Design the right-hand grip slab for a pliers handle; its mirror image is made separately. Origin at the tool's pivot, y along the tool.

It lies on a flat steel handle with these corners (x, y, radius): (31.5, 23), (45.5, 43, R75), (58, 83, R150), (59, 118, R4.5), (49.5, 118, R4.5), (45.5, 80, R150), (31, 48, R80), (22.5, 36). Match those edges. Forward of the first and last corners the steel runs on toward the pivot.

Threaded sleeves, 4.53 mm across, stand 1.34 mm out of the steel at (30, 34) and (53, 97.5). They take M3 × 5 button head screws with 5.7 mm heads.

At the front a 1.4 mm spring wire leaves a 1.8 mm hole at (24.5, 25.5), just above the steel, and presses on the hole's outer side. As the tool shuts it swings until it points 21° to the left of +y. 10 mm from the hole it bends 27° to the right. Keep clear of it.

Squeezes reach 400 N, for hours, with damp hands. Owners replace worn slabs themselves. 2,400 a year, no moulds.

With no moulds and a premium hand feel in mind, the slab is rosewood: routed from board with the grain along the handle, sanded and oiled.

Its edges follow the steel, so nothing steps under the fingers. The outer edge has a 4 mm round on a 4.5 mm thickness, which spreads a 400 N squeeze over the palm. The front is cut back to a corner at (25.5, 28.5) with a 12 mm radius. The edge behind that corner runs nearly parallel to the spring wire in its shut position and clears it by about 1 mm. At the rear end of that edge, (22.5, 36), the wire has bent back toward the slab, and the gap narrows to about 0.6 mm.

Two blind sockets in the back, 4.6 mm across and 1.5 mm deep, drop over the sleeves and locate the slab. The screws therefore only clamp, through 3.2 mm holes. Their heads sit in 6.3 mm counterbores, 1 mm deep. That leaves 2 mm of wood between counterbore and socket, and lets a 5 mm screw engage 2.8 mm of thread.

The model, in CadQuery:

```python
"""Right scale."""

import cadquery as cq

HANDLE_END = 118
GRIP = [(31.5, 23, 0), (45.5, 43, 75), (58, 83, 150), (59, HANDLE_END, 4.5), (49.5, HANDLE_END, 4.5),
        (45.5, 80, 150), (31, 48, 80), (22.5, 36, 0)]
SCALE = [*GRIP, (25.5, 28.5, 12)]
SCALE_THICK, SCALE_ROUND = 4.5, 4
SCREWS = [(30, 34), (53, 97.5)]
SEAT, SEAT_DEEP = 6.3, 1  # for an ISO 7380 M3 head
SOCKET, SOCKET_DEEP, SCREW_HOLE = 4.6, 1.5, 3.2  # a sleeve's end locates the scale, and the head clamps it


def outline(corners):
    points = [corner[:2] for corner in corners]
    shape = cq.Sketch().polygon([*points, points[0]])
    for x, y, radius in corners:
        if radius:
            shape = shape.reset().vertices(cq.selectors.NearestToPointSelector((x, y, 0))).fillet(radius)
    return shape.reset()


scale = (
    cq.Workplane("XY")
    .placeSketch(outline(SCALE))
    .extrude(SCALE_THICK)
    .faces(">Z")
    .edges()
    .fillet(SCALE_ROUND)
    .faces(">Z")
    .workplane(origin=(0, 0, SCALE_THICK))
    .pushPoints(SCREWS)
    .cboreHole(SCREW_HOLE, SEAT, SEAT_DEEP)
)
sockets = cq.Workplane("XY").pushPoints(SCREWS).circle(SOCKET / 2).extrude(SOCKET_DEEP)

result = scale.cut(sockets)
```
